You are designing the cover of a seed spreader, by which the whole unit, under 2 kg, hangs from the tank. Datum: the tank neck's axis; heights from the spreader case's top rim; x to the tail; millimetres.

The neck is 114 in diameter with flats at x = ±55. Its rim is at 53 and sits on a sponge ring, 4 thick, squeezed to 2.7. M5 threads in the flats, in bosses 16 across that stand out to x = ±57.5, are at height 68 on the tail side and 74 on the nose side. The spreader must go on one way round only.

The case below runs from x = -76 to 131, up to 130 wide, with M3 columns at (-52, ±42) and (116, ±29). A funnel with a spigot of 118.1, 10 high, is bonded in from beneath.

Rain runs down the tank; keep it off the case's tail and let it out of the joint. 150 a year.

Cover, collar and rain hood become one ASA moulding, so no joint lies between the tank's screws and the case. ASA keeps its strength in the sun.

The deck is 3 mm thick and follows the case's outline. From it a collar rises 78 mm round the neck, 121.8 mm outside at the top, where its wall is about 2.2 mm. Its bore is 116.4 mm at the sponge's ledge, which gives the neck 1.2 mm of play a side, and opens upward by 1° so that the core draws. The bosses have less: at the lower one the bore is 117 mm, and the boss's edges, at most 58.1 mm from the axis, pass with 0.4 mm to spare.

The two screw holes, 5.5 mm, follow the threads' unlike heights. Turned round, they miss by 6 mm, so the spreader fits one way only. Two 3 mm drains sit just above the neck's rim and let out water that gathers above the sponge.

Over the tail a visor 60 mm wide and 15 mm deep reaches 37 mm past the case, to shed rain. The lower bore is 118.4 mm, for the funnel's glue joint.

CAD program (OpenSCAD, mm):

```openscad
// Spreader throat. The case's top rim is at z = 225.

$fn = 180;
eps = 1 / 64;

CLEAR_3 = 3.4;  // clearance holes, ISO 273
CLEAR_5 = 5.5;
LEAD_IN = 0.5;
HOPPER_WALL = 2;
NECK_D = 114;
NECK_FLAT = 55;
NECK_Z = 278;
NECK_GASKET_T = 4;
LEDGE_Z = NECK_Z - 2 * NECK_GASKET_T / 3;
LEDGE_BORE = 2 * (NECK_FLAT - HOPPER_WALL - 1);
DISC_MOTOR_X = 110;
WALL = 2.2;
INSIDE_R = 0.6;
DRAFT = 1;
SKIRT_DRAFT = 0.6;
CASE_PLAN = [-76, 76, 58, 131, 40, 18];  // nose: x, half width, radius; tail: likewise
CASE_TOP = 225;
LID_T = 3;
COLUMNS = [[-52, 42], [-52, -42], [116, 29], [116, -29]];
COLLAR_D = 121.8;
COLLAR_TOP = 306;
THROAT_BORE = 118.4;
NECK_PLAY = 2.4;
COLLAR_DRAIN = 3;
COLLAR_STEP_Z = 268;
COLLAR_STEP_D = 124.4;
COLLAR_RIB = [69, 2.6, 280];  // the rib's end, width and top
TAIL_SCREW_Z = 293;  // unlike, so that the spreader goes on one way round only
NOSE_SCREW_Z = 299;
VISOR_RIBS = [-14, 0, 14];
VISOR_RIB = [150, 1.8, 8];  // end, width and height
VISOR_X = 168;
VISOR_W = 60;
VISOR_H = 15;
VISOR_START = CASE_PLAN[3] + 1.5;
SHUT_OFF = 5;

COLLAR_HOLES = [  // diameter, angle, z
    [CLEAR_5, 0, TAIL_SCREW_Z],
    [CLEAR_5, 180, NOSE_SCREW_Z],
    [COLLAR_DRAIN, 90, NECK_Z + 2.5],
    [COLLAR_DRAIN, 270, NECK_Z + 2.5]
];

deck = CASE_TOP + LID_T;
bore = NECK_D + NECK_PLAY;

function lean(height, draft = DRAFT) = height * tan(draft);

// The case's outline as a plate that narrows upwards by the draft.
module case_plate(height) {
    x0 = CASE_PLAN[0];
    y0 = CASE_PLAN[1];
    x1 = CASE_PLAN[3];
    y1 = CASE_PLAN[4];
    slope = (y1 - y0) / (x1 - x0);
    hull()
        for (corner = [[x0 + CASE_PLAN[2], CASE_PLAN[2]], [x1 - CASE_PLAN[5], CASE_PLAN[5]]], s = [-1, 1]) {
            x = corner[0];
            r = corner[1];
            y = y0 + slope * (x - x0) - r * norm([1, slope]);
            translate([x, s * y, 0])
                cylinder(r1 = r, r2 = r - lean(height), h = height);
        }
}

// A drafted post with a rounded top edge; its radius r is at z = 0.
module round_post(r, height, edge_r, below = 0) {
    middle = r - lean(height - edge_r) - edge_r / cos(DRAFT);
    steps = 16;
    rotate_extrude()
        polygon(concat(
            [[0, -below], [r + lean(below), -below]],
            [for (i = [0:steps])
                let (t = DRAFT + (90 - DRAFT) * i / steps)
                [middle + edge_r * cos(t), height - edge_r + edge_r * sin(t)]],
            [[0, height]]
        ));
}

module visor(inset, height, edge_r, below = 0) {
    r = 10 - inset;
    hull()
        for (x = [DISC_MOTOR_X - 4 * inset + r, VISOR_X - inset - r], s = [-1, 1])
            translate([x, s * (VISOR_W / 2 - inset - r), 0])
                round_post(r, height, edge_r, below);
}

// A block of length x width at z0 that narrows to z1, and reaches eps below z0.
module drafted(length, width, z0, z1, draft = DRAFT) {
    l = length + 2 * lean(eps, draft);
    w = width + 2 * lean(eps, draft);
    h = z1 - z0 + eps;
    translate([0, 0, z0 - eps])
        linear_extrude(height = h, scale = [1 - 2 * lean(h, draft) / l, 1 - 2 * lean(h, draft) / w])
            square([l, w], center = true);
}

// A round boss or core pin that narrows from z0 to its diameter at z1.
module peg(d, z0, z1) {
    translate([0, 0, min(z0, z1)])
        cylinder(r1 = d / 2 + lean(max(z1 - z0, 0)), r2 = d / 2 + lean(max(z0 - z1, 0)), h = abs(z1 - z0));
}

module lead_in(d, z) {
    translate([0, 0, z - 2 * LEAD_IN])
        cylinder(r1 = d / 2 - LEAD_IN, r2 = d / 2 + LEAD_IN + eps, h = 2 * LEAD_IN + eps);
}

module throat_moulding() {
    difference() {
        union() {
            // sheds rain off the tail
            difference() {
                translate([0, 0, deck - VISOR_H])
                    visor(0, VISOR_H, 2);
                translate([0, 0, deck - VISOR_H])
                    visor(WALL, VISOR_H - LID_T, INSIDE_R, eps);
                drafted(2 * VISOR_START, 2 * VISOR_W, deck - VISOR_H, CASE_TOP, SHUT_OFF);
            }
            translate([0, 0, CASE_TOP])
                case_plate(LID_T);
            for (y = VISOR_RIBS)
                translate([VISOR_RIB[0] / 2, y, 0])
                    drafted(VISOR_RIB[0], VISOR_RIB[1], deck, deck + VISOR_RIB[2]);
            peg(COLLAR_D, CASE_TOP, COLLAR_TOP);
            peg(COLLAR_STEP_D, CASE_TOP, COLLAR_STEP_Z);
            translate([COLLAR_RIB[0] / 2, 0, 0])
                drafted(COLLAR_RIB[0], COLLAR_RIB[1], deck, COLLAR_RIB[2], SKIRT_DRAFT);
        }
        peg(bore, COLLAR_TOP + eps, LEDGE_Z);
        lead_in(bore + 2 * lean(COLLAR_TOP - LEDGE_Z), COLLAR_TOP);
        peg(THROAT_BORE - 2 * lean(LEDGE_Z - WALL - CASE_TOP), CASE_TOP - eps, LEDGE_Z - WALL);
        peg(LEDGE_BORE, LEDGE_Z - WALL - eps, LEDGE_Z + eps);
        for (p = COLUMNS)
            translate([p[0], p[1], CASE_TOP - eps])
                cylinder(d = CLEAR_3, h = LID_T + 2 * eps);
    }
}

difference() {
    throat_moulding();
    for (hole = COLLAR_HOLES)
        translate([0, 0, hole[2]])
            rotate([0, 0, hole[1]])
                rotate([0, 90, 0])
                    cylinder(d = hole[0], h = COLLAR_D);
}
```
